- Holds a parked charging connector in its holster until the driver pulls; no button.
- Axes: z from the plane where the connector's rim stops, toward the user; y up from the connector's axis.
- The connector slides in along z. Its flat top is at y 22.8. A window there, 13 wide, runs from z 18.3 to 28 when parked.
- Under the window, the holster's block has its top at y 18.6.
- Room: a notch in the holster 10.8 wide at z 0, from the connector up to y 36.6, open to z 34. A boss with a 2.5 hole stands at y 31.5 and ends at z 0.
- Pull-out force: enough to resist a brushed lead, well under 100 N.
- 7,300 cycles in ten years, outdoors, -25 to +40 °C.
- 50,000 a year.

A bent strip does the whole job: foot, leaf and nose in one piece. Stainless 301 spring strip stands the weather, and stamping suits the volume.

- **Strip:** 10 mm wide, to pass the notch and the 13 mm window, and 0.6 mm thick.
- **Foot:** flat on the holster's floor, with a 3.2 mm hole for one screw.
- **Nose:** it reaches down to y 20.2, so it drops 2.6 mm into the window and stays clear of the block.
- **Force:** lifting the nose 2.6 mm on a 21.6 mm leaf with 3 mm of free foot takes about 18 N. The stress is 18 x 21.6/0.6 = 650 MPa, which suits hard-rolled strip.
- **Slopes:** about 30° on the way in and 50° on the way out, so parking is easier than pulling. I expect 20 to 35 N to pull, depending on friction; to be tested.
- **Bends:** 2.4 mm inside, four thicknesses, against cracking.

The model, in build123d:

```python
"""Catch spring."""

from build123d import *

SMALL = 2.9
CATCH_W, CATCH_T, CATCH_R, CATCH_SCREW = 10, 0.6, 2.4, 31.5
CATCH_LINE = [(36, CATCH_T / 2), (25.5, CATCH_T / 2), (25.5, 16.5), (19.7, 21.3), (25, 30.5)]
UP = (Align.CENTER, Align.CENTER, Align.MIN)


def bore(spots, d, z0, z1):
    with Locations(*[(x, y, min(z0, z1)) for x, y in spots]):
        Cylinder(d / 2, abs(z1 - z0), align=UP, mode=Mode.SUBTRACT)


with BuildPart() as p:
    with BuildSketch(Plane.YZ):
        with BuildLine():
            FilletPolyline(*CATCH_LINE, radius=CATCH_R + CATCH_T / 2)
        trace(line_width=CATCH_T)
    extrude(amount=CATCH_W / 2, both=True)
    bore([(0, CATCH_SCREW)], SMALL + 0.3, 0, CATCH_T)

result = p.part
```
